- The left tusk of a toy dinosaur nods as the robot drives. 50,000 a year.
- Datum: the pivot axis; distances out from the robot's middle plane.
- ABS post on the head: 4.6 mm across, from a shoulder at 41.8 to its end at 45.3. A screw with a 5.8 mm washer head sits on the end.
- Small gear (the idler) behind: axis 1 below the pivot, bore 7 mm, outer face at 41.7; the tusk must keep it on.
- ABS dome: axis 23.7 above and 2.6 behind the pivot, rim radius 16.3 from 43.7 outward. Behind the rim, a flange of radius 17.6 ends at 43.7. Two lobes of radius 18.1 reach out to 46. They push the tusk; nothing but its weight returns it.
- Tyre below: radius 25.5 once stretched on its wheel (25 as moulded), about a point 30.6 below and 2.6 behind the pivot, from 43.7 outward.
- About four nods a second, either way round, dry.

With only its weight to bring it back, friction could stop this tusk. Acetal slides dry on the ABS post and dome; ABS on ABS might jam against a lobe.

The blade points forward and up, and a round heel of 5 mm radius sits 8.2 mm behind the pivot. A lobe presses the heel down by 1.8 mm, which turns the tusk by 12.6 degrees and lifts its tip about 5 mm. The longer front part then drops back.

The piece is injection moulded as a cup open toward the head, with mostly 1.2 mm walls: about 1 mm round the screw's well, and 2 mm at the heel's end. The hub is kept to 8.4 mm, which clears the stretched tyre by about 1.1 mm.

An inner boss reaches to 41.9 and keeps the small gear on. The bore is 4.75 mm. The screw's head lies in a 6.2 mm well and clamps on the post, not on the tusk, so 0.3 mm of end play remains.

CAD program (CadQuery, mm):

```python
"""Left tusk, with a lobe pressing its heel down.

x is zero at the robot's middle plane and negative on this side; y points back and z up.
The pivot axis is not at the origin: it runs along x through TUSK_AT, at y = -2.63 and z = 55.64.
"""

import math
import cadquery as cq

DRAFT, LOW_DRAFT = 1.0, 0.6  # outer walls; ribs, bosses and bores
LEAD_IN = 0.3
END_FLOAT = 0.2


def polar(r, angle, centre=(0, 0)):
    return centre[0] + r * math.cos(math.radians(angle)), centre[1] + r * math.sin(math.radians(angle))


def slope(angle):
    return math.tan(math.radians(angle))


def bearing(a, b):
    return math.degrees(math.atan2(b[1] - a[1], b[0] - a[0]))


def apex(a, from_a, b, from_b):
    """The point at these distances from a and b, on the left of the way from a to b."""
    span = math.dist(a, b)
    return polar(from_a, bearing(a, b) + math.degrees(math.acos((from_a ** 2 + span ** 2 - from_b ** 2) / (2 * from_a * span))), a)


def stood(at):
    """Where a place (y, z) on the robot's body lies once the body is stood on its face, as in the dinosaur; and the other way round."""
    return at[1] - AXLE_Z, at[0] + AXLE_Z


AXLE_Z = 25
AXLE = (0, AXLE_Z)
OUTER_MODULE, WHEEL_TEETH, SIDE_TEETH, SIDE_GEAR_ANGLE = 0.8, 38, 32, 37
OUTPUT = polar(OUTER_MODULE * (WHEEL_TEETH + SIDE_TEETH) / 2, SIDE_GEAR_ANGLE, AXLE)
RIM_T = 1.2
HEAD_AT = (0, 79.3)
DOME_TEETH = 42
IDLER_TEETH = 20
DOME_IDLER_AT = apex(stood(OUTPUT), OUTER_MODULE * (SIDE_TEETH + IDLER_TEETH) / 2, HEAD_AT, OUTER_MODULE * (DOME_TEETH + IDLER_TEETH) / 2)
IDLER_FACE_X = 41.7
TUSK_RISE = 1  # the tusk's pivot stands above the idler's, so that its hub clears the stretched tyre
TUSK_AT = (DOME_IDLER_AT[0], DOME_IDLER_AT[1] + TUSK_RISE)
DOME_X0 = 43.7
LOBE_R = 18.1
TUSK_X0, TUSK_X1, TUSK_HUB_X, TUSK_HUB_D, TUSK_WELL_D, TUSK_HEEL_R = DOME_X0 + END_FLOAT, 49.5, 50.3, 8.4, 6.2, 5
TUSK_BOSS_X = IDLER_FACE_X + END_FLOAT  # its boss keeps the idler on
TUSK_ARM = 8.2
TUSK_HEEL = apex(HEAD_AT, LOBE_R + TUSK_HEEL_R, TUSK_AT, TUSK_ARM)
TUSK_TOP, TUSK_BELLY = [(-24.6, 68.4), (-12, 61.6), (4, 60)], [(-27.3, 68.4), (-17, 56.3), (-2.6, 51.9)]  # three points on each flank, from the tip
PIVOT_D = 4.6
PIVOT_X = 45.3


def post(a, b, d, draft=LOW_DRAFT):
    """A round boss or core from point a, where it is d across, narrowing to point b."""
    way = cq.Vector(*b) - cq.Vector(*a)
    if draft:
        solid = cq.Solid.makeCone(d / 2, d / 2 - way.Length * slope(draft), way.Length, cq.Vector(*a), way)
    else:
        solid = cq.Solid.makeCylinder(d / 2, way.Length, cq.Vector(*a), way)
    return cq.Workplane(obj=solid)


def hole(a, b, d, lead_in=LEAD_IN, draft=0.0):
    """The core of a hole from its mouth a, which has a lead-in, to b, where it is d across."""
    way = cq.Vector(*b) - cq.Vector(*a)
    mouth = d + 2 * way.Length * slope(draft)
    core = post(a, b, mouth, draft)
    if lead_in:
        core = core.union(cq.Workplane(obj=cq.Solid.makeCone(mouth / 2 + lead_in, mouth / 2 - 0.1, lead_in + 0.1, cq.Vector(*a), way)))
    return core


def drawn(sketch, start, end, draft=0.0):
    """Extrudes a flat shape from start to end along x, narrowing by the draft."""
    return cq.Workplane("YZ", origin=(start, 0, 0)).placeSketch(sketch).extrude(end - start, taper=draft)


def disc(at, d):
    return cq.Sketch().push([at]).circle(d / 2).reset()


def circle_through(a, b, c):
    """The centre and radius of the circle through three points."""
    aa, bb, cc = (p[0] ** 2 + p[1] ** 2 for p in (a, b, c))
    d = 2 * (a[0] * (b[1] - c[1]) + b[0] * (c[1] - a[1]) + c[0] * (a[1] - b[1]))
    centre = (
        (aa * (b[1] - c[1]) + bb * (c[1] - a[1]) + cc * (a[1] - b[1])) / d,
        (aa * (c[0] - b[0]) + bb * (a[0] - c[0]) + cc * (b[0] - a[0])) / d,
    )
    return centre, math.dist(centre, a)


def rounding(centre, r, start, end):
    """Start, middle and end of a corner's arc, anticlockwise between two angles."""
    return [polar(r, angle, centre) for angle in (start, (start + end) / 2, end)]


def make_blade_hollow(r=0.5):
    """The hollow between the flanks, from the hub to the tip, with corners of radius r."""
    wall, roof = TUSK_AT[0] - TUSK_HUB_D / 2, TUSK_TOP[0][1] - 2.5
    top, top_r = circle_through(*TUSK_TOP)
    belly, belly_r = circle_through(*TUSK_BELLY)
    top_r, belly_r = top_r + RIM_T, belly_r - RIM_T

    # centres of the corner arcs
    u, v = wall - r, roof - r
    tip_belly = (belly[0] - math.sqrt((belly_r - r) ** 2 - (v - belly[1]) ** 2), v)
    hub_belly = (u, belly[1] - math.sqrt((belly_r - r) ** 2 - (u - belly[0]) ** 2))
    hub_top = (u, top[1] - math.sqrt((top_r + r) ** 2 - (u - top[0]) ** 2))
    tip_top = (top[0] - math.sqrt((top_r + r) ** 2 - (v - top[1]) ** 2), v)

    a = rounding(tip_belly, r, 90, bearing(belly, tip_belly) % 360)
    b = rounding(hub_belly, r, bearing(belly, hub_belly) % 360, 360)
    c = rounding(hub_top, r, 0, bearing(hub_top, top))
    d = rounding(tip_top, r, bearing(tip_top, top), 90)
    belly_mid = polar(belly_r, (bearing(belly, a[2]) % 360 + bearing(belly, b[0]) % 360) / 2, belly)
    top_mid = polar(top_r, (bearing(top, c[2]) % 360 + bearing(top, d[0]) % 360) / 2, top)
    wire = (
        cq.Workplane("XY")
        .moveTo(*a[2])
        .threePointArc(belly_mid, b[0])
        .threePointArc(b[1], b[2])
        .lineTo(*c[0])
        .threePointArc(c[1], c[2])
        .threePointArc(top_mid, d[0])
        .threePointArc(d[1], d[2])
        .lineTo(*a[0])
        .threePointArc(a[1], a[2])
        .close()
        .val()
    )
    return cq.Sketch().face(wire)


def make_heel_hollow(r=0.5):
    """The hollow of the heel, a disc cut off beside the hub, with corners of radius r."""
    heel_r = TUSK_HEEL_R - RIM_T
    u = TUSK_AT[0] + TUSK_HUB_D / 2 + 0.5 + r
    half_chord = math.sqrt((heel_r - r) ** 2 - (u - TUSK_HEEL[0]) ** 2)
    high, low = (u, TUSK_HEEL[1] + half_chord), (u, TUSK_HEEL[1] - half_chord)
    a = rounding(high, r, bearing(TUSK_HEEL, high), 180)
    b = rounding(low, r, 180, bearing(TUSK_HEEL, low) % 360)
    wire = (
        cq.Workplane("XY")
        .moveTo(*b[2])
        .threePointArc((TUSK_HEEL[0] + heel_r, TUSK_HEEL[1]), a[0])
        .threePointArc(a[1], a[2])
        .lineTo(*b[0])
        .threePointArc(b[1], b[2])
        .close()
        .val()
    )
    return cq.Sketch().face(wire)


def make_right_tusk():
    """A cup that is open toward the head, in acetal, which runs dry on the ABS of dome and post."""
    heel_foot = (TUSK_HEEL[0], TUSK_HEEL[1] - TUSK_HEEL_R + 0.3)
    outline = (
        cq.Workplane("XY")
        .moveTo(*TUSK_TOP[0])
        .lineTo(*TUSK_BELLY[0])
        .threePointArc(TUSK_BELLY[1], TUSK_BELLY[2])
        .lineTo(*heel_foot)
        .lineTo(*TUSK_TOP[2])
        .threePointArc(TUSK_TOP[1], TUSK_TOP[0])
        .close()
        .val()
    )
    blade = cq.Sketch().face(outline).vertices(">Y").fillet(1).reset()

    tusk = drawn(blade, TUSK_X0, TUSK_X1, DRAFT).faces(">X").edges().fillet(0.5)
    for at, d in ((TUSK_HEEL, 2 * TUSK_HEEL_R), (TUSK_AT, TUSK_HUB_D)):
        tusk = tusk.union(drawn(disc(at, d), TUSK_X0, TUSK_HUB_X, DRAFT).faces(">X").edges().fillet(0.5))
    for hollow in (make_blade_hollow(), make_heel_hollow()):
        tusk = tusk.cut(drawn(hollow, TUSK_X0, TUSK_X1 - RIM_T, DRAFT))
    return (
        tusk
        .union(post((TUSK_X0, *TUSK_AT), (TUSK_BOSS_X, *TUSK_AT), PIVOT_D + 2.6))
        .cut(hole((TUSK_HUB_X, *TUSK_AT), (PIVOT_X - END_FLOAT, *TUSK_AT), TUSK_WELL_D, 0, LOW_DRAFT))
        .cut(hole((TUSK_BOSS_X, *TUSK_AT), (PIVOT_X, *TUSK_AT), PIVOT_D + 0.15))
    )


result = make_right_tusk().mirror("YZ")
```
